Two hinges carry the 45 kg door of a clean-room oven. This is the half that moves with the door. Datum: pin axis at the hinge's mid-height, mm.

- The pin is 8 mm and fixed in the other leaf. The door turns on it through two flanged bushes: 10 outside, 8.5 long, flange 1 thick.
- The other leaf's knuckles, radius 8, lie above and below a gap of 52.2. Its outer face is 8 from the pin axis.
- The door's side face is 8 from the pin axis on the inner side, with M6 nuts 33 from the pin and 76 apart.
- The door's centre of mass is 458 from the pins, and the hinges are 687 apart. One hinge may take all the weight.
- The leaves must stop the door at 110°.
- Screw heads may not stand proud. 240 a year.

The door pulls each hinge sideways with 45 x 9.81 x 458 / 687 = 294 N. Over two bushes of 8 x 8.5 mm that is about 2 N/mm², so size follows from the geometry and not from strength.

The leaf is milled from 304 flat bar, which needs no paint that would wear at the joint. It is 16 mm thick, because the pin lies 8 mm from both faces, and 104 mm high. The middle knuckle is 50 mm high; with two 1 mm flanges it fills the 52.2 mm gap with 0.2 mm of play. Its 10 mm bore is reamed for the bushes.

The stop costs no extra part. Outer faces 8 mm from the axis meet at 110° along a line 8 / tan 35° = 11.4 mm from the pin, measured along the leaf, so the leaf is cut back by exactly that beside the knuckle. Counterbores 7 mm deep sink the M6 heads by 1 mm.

The part in OpenSCAD (millimetres):

```openscad
// Door leaf.

$fn = 96;

DOOR_SWING = 110;
HINGE_H = 104;
HINGE_LEAF = 44;
HINGE_T = 16;
HINGE_KNUCKLE = 50;
HINGE_CHAMFER = 2.5;
HINGE_BUSH = 10;
HINGE_RELIEF = HINGE_T / 2 / tan((180 - DOOR_SWING) / 2);  // the leaves' outer faces meet here when the door is fully open
HINGE_HOLES = [33, 76];  // from the pin, and apart
SIDES = [-1, 1];

r = HINGE_T / 2;
bevel = HINGE_CHAMFER * sqrt(2);
eps = 0.01;

module leaf_profile() {
    circle(r);
    polygon([
        [-r, 0],
        [-r, -HINGE_LEAF + HINGE_CHAMFER],
        [-r + HINGE_CHAMFER, -HINGE_LEAF],
        [r, -HINGE_LEAF],
        [r, 0]
    ]);
}

// Starts at the face and goes along +z.
module counterbore_hole(radius, bore_radius, bore_depth, depth) {
    translate([0, 0, -eps]) {
        cylinder(r = radius, h = depth + 2 * eps);
        cylinder(r = bore_radius, h = bore_depth + eps);
    }
}

module leaf() {
    difference() {
        linear_extrude(HINGE_H, center = true)
            leaf_profile();

        for (s = SIDES) {
            translate([-r, 0, s * HINGE_H / 2])
                rotate([0, 45, 0])
                    cube([bevel, 2 * HINGE_LEAF + 2 * eps, bevel], center = true);

            translate([0, 0, s * (HINGE_KNUCKLE + HINGE_H) / 2])
                cube([2 * HINGE_T, 2 * HINGE_RELIEF, HINGE_H], center = true);

            translate([-r, -HINGE_HOLES[0], s * HINGE_HOLES[1] / 2])
                rotate([0, 90, 0])
                    counterbore_hole(3.5, 5.5, r - 1, HINGE_T);
        }

        cylinder(d = HINGE_BUSH, h = HINGE_H + 2 * eps, center = true);
    }
}

leaf();
```
